The user raises and lowers a desk lamp by this handle, which must also offset part of the head's weight: at least 0.18 N m about the arm's pivot with the arm level. It screws onto an M10 × 1 rod whose end stands 14 mm inside it, and it begins 70 mm from the pivot's axis; the rod's rolled thread stops 1.5 mm short of its 10 mm body, at a plain neck 9.35 mm across; its tip may lie up to 180 mm from that axis. The hand pulls or pushes with about 15 N in use, and may lean on the tip with 50 N. The handle is black and is held in dry rooms. We need 40,000 a year.

The balancing moment decides the material. In solid steel the handle weighs 0.18 kg with its centre 124 mm from the pivot: 0.18 × 9.81 × 0.124 = 0.22 N m. The same shape in aluminium would give less than 0.08 N m.

It is 90 mm long, a full hand's width, and ends at 160 mm. It widens from 14 mm at the rod to about 22.5 mm near the tip. The taper puts the mass where it has the longest lever and keeps the hand from slipping off. The tip has a 5 mm edge radius and a low crown, for the palm.

I turn it from free-cutting 11SMnPb30 bar, because the shape is round and the hole needs threading in any case. The thread is 15.5 mm deep in a hole drilled to 18.5 mm, so the rod's end and the tap have room. The mouth is counterbored 10.5 mm across and 1.5 mm deep for the rod's 9.35 mm neck, which cannot enter a thread drilled 9 mm: if the thread started right at the mouth, the rod would stop 1.5 mm short of home. Black powder coat finishes the outside.

The part in OpenSCAD (millimetres):

```openscad
// Handle. z = 0 is the end that the rod enters, 70 mm from the pivot's axis; the tip is up.

$fn = 96;

THREAD = 10;
PITCH = 1;
THREAD_DRILL = 9;
DRILL_POINT = 118;
HANDLE_L = 90;
HANDLE_SMALL = 14;
HANDLE_BIG = 23;
HANDLE_EDGE = 5;
HANDLE_CROWN = 1;
HANDLE_SCREWED = 14;
RUN_OUT = 1.5 * PITCH;
COUNTERBORE = 10.5;  // room for the rod's plain neck, which is RUN_OUT long
ARC_STEPS = 16;

function unit(v) = v / norm(v);
function xz(corner) = [corner[0], corner[1]];

// The arc of radius r that rounds the convex corner c between a and b, counterclockwise.
function fillet(a, c, b, r) =
    let (
        u = unit(a - c),
        v = unit(b - c),
        half = acos(u * v) / 2,
        centre = c + unit(u + v) * r / sin(half),
        start = c + u * r / tan(half) - centre,
        from = atan2(start[1], start[0]),
        sweep = 180 - 2 * half
    )
    [for (i = [0 : ARC_STEPS])
        centre + r * [cos(from + sweep * i / ARC_STEPS), sin(from + sweep * i / ARC_STEPS)]];

// A half section, from corners [x, z] or [x, z, radius].
module section(corners) {
    n = len(corners);
    polygon([
        for (i = [0 : n - 1])
            let (c = corners[i])
            each len(c) < 3
                ? [c]
                : fillet(xz(corners[(i + n - 1) % n]), xz(c), xz(corners[(i + 1) % n]), c[2])
    ]);
}

// A tapped hole from z = 0 up, with its drill point.
module tapped(d, depth, drill, drill_depth) {
    rotate_extrude()
        polygon([
            [0, -1],
            [d / 2, -1],
            [d / 2, depth],
            [drill / 2, depth],
            [drill / 2, drill_depth],
            [0, drill_depth + drill / 2 / tan(DRILL_POINT / 2)]
        ]);
}

HANDLE_LINE = [
    [0, 0],
    [HANDLE_SMALL / 2, 0, 1],
    [HANDLE_BIG / 2, HANDLE_L - HANDLE_CROWN, HANDLE_EDGE],
    [HANDLE_SMALL / 4, HANDLE_L, HANDLE_BIG],
    [0, HANDLE_L]
];

module handle() {
    difference() {
        rotate_extrude() section(HANDLE_LINE);
        tapped(THREAD, HANDLE_SCREWED + RUN_OUT, THREAD_DRILL, HANDLE_SCREWED + 3 * RUN_OUT);
        translate([0, 0, -1]) cylinder(d = COUNTERBORE, h = 1 + RUN_OUT);
    }
}

handle();
```
